The key that lowers the temperature on a hair straightener sits in a curved panel, over a small switch on a mains board. All heights are from the panel's flat back, outward positive, in mm.

- Panel opening: 8.0 x 7.2, corner radius 1.4; crown at 2.2.
- Switch plunger: 2.2 across, top at -2.3, centred under the opening. It needs 3 N and moves 0.2.
- Behind the panel there is a slot 8.9 wide, in which similar keys sit 10.8 to either side.
- The key is dropped in from behind and must not come out through the panel.
- It may rattle outward by up to 0.3, yet must never stand above the crown, so that a table can't press it.
- Its function must be plain to the eye and the fingertip.
- Flame-retardant, insulating; 50,000 a year.

The key is a loose cap that rests on the switch, moulded in flame-retardant PC. Its body measures 7.6 x 6.8 mm, which leaves 0.2 mm all round in the panel.

A flange 0.8 mm wider on every side stops it behind the panel. At 9.2 x 8.4 mm the flange clears the slot's sides by 0.25 mm and the next key's flange by 1.6 mm. It rests 0.3 mm under the panel, so the key isn't clamped against the switch when tolerances add up.

The top lies at 1.7 mm and carries a raised bar, 4.2 x 0.6 x 0.15 mm, as the minus sign. Even when the key drops outward by 0.3 mm, the bar reaches only 2.15 mm, just under the crown.

The back is hollowed to leave walls of 1.2 mm, which keeps sink marks off most of the face. A 2 mm stalk in the middle reaches down to the plunger. It is thicker than the face it stands on, so a shallow sink may show around the bar. A cross of 0.7 mm ribs, as wide as the stalk, would all but remove it.

The model, in FreeCAD:

```python
"""Minus key. z points outward; the panel's flat back lies at z = 12.8 (PANEL_Z)."""

import math

import FreeCAD as App
import Part
from FreeCAD import Vector

DRAFT = 0.7
PANEL_Z = 12.8
KEY = (7.6, 6.8)
KEY_R = 1.2
KEY_TOP = 14.5
SYMBOL = (4.2, 0.6)
KEY_FLANGE = 0.8
KEY_PLAY = 0.3
SWITCH = (4.2, 3.2, 2.5)
KEY_Z = PANEL_Z - KEY_PLAY
BOARD_Z = 6.8
BOARD_T = 1.2
BOARD_TOP = BOARD_Z + BOARD_T


def outline(length, width, z, radius):
    """A rounded rectangle about the z axis, at height z."""
    x, y = length / 2 - radius, width / 2 - radius
    centres = [(x, y), (-x, y), (-x, -y), (x, -y)]
    arcs = [
        Part.makeCircle(radius, Vector(cx, cy, z), Vector(0, 0, 1), 90 * i, 90 * (i + 1))
        for i, (cx, cy) in enumerate(centres)
    ]
    edges = []
    for i, arc in enumerate(arcs):
        following = arcs[(i + 1) % 4]
        edges += [arc, Part.makeLine(arc.Vertexes[-1].Point, following.Vertexes[0].Point)]
    return Part.Wire(edges)


def block(length, width, z0, z1, radius):
    """A rounded block from z0 up to z1, narrowing by the draft toward z1."""
    inset = (z1 - z0) * math.tan(math.radians(DRAFT))
    bottom = outline(length, width, z0, radius)
    top = outline(length - 2 * inset, width - 2 * inset, z1, radius - inset)
    return Part.makeLoft([bottom, top], True, True)


cap = block(*KEY, KEY_Z, KEY_TOP, KEY_R)
top_edges = [e for e in cap.Edges if all(abs(v.Z - KEY_TOP) < 1e-4 for v in e.Vertexes)]
cap = cap.makeFillet(0.4, top_edges)
flange = block(
    KEY[0] + 2 * KEY_FLANGE, KEY[1] + 2 * KEY_FLANGE, KEY_Z - 1, KEY_Z, KEY_R + KEY_FLANGE
)
key_hollow = block(KEY[0] - 2.4, KEY[1] - 2.4, KEY_Z - 1, KEY_TOP - 1.2, 0.5)

# The post narrows downward, toward the switch
post_z = BOARD_TOP + SWITCH[2]
post_h = KEY_TOP - 1.2 - post_z
post = Part.makeCone(
    2 / 2 - post_h * math.tan(math.radians(DRAFT)), 2 / 2, post_h, Vector(0, 0, post_z)
)

symbol = Part.makeBox(*SYMBOL, 0.15, Vector(-SYMBOL[0] / 2, -SYMBOL[1] / 2, KEY_TOP))

result = cap.fuse(flange).cut(key_hollow).fuse(post).fuse(symbol).removeSplitter()
Part.show(result)
```
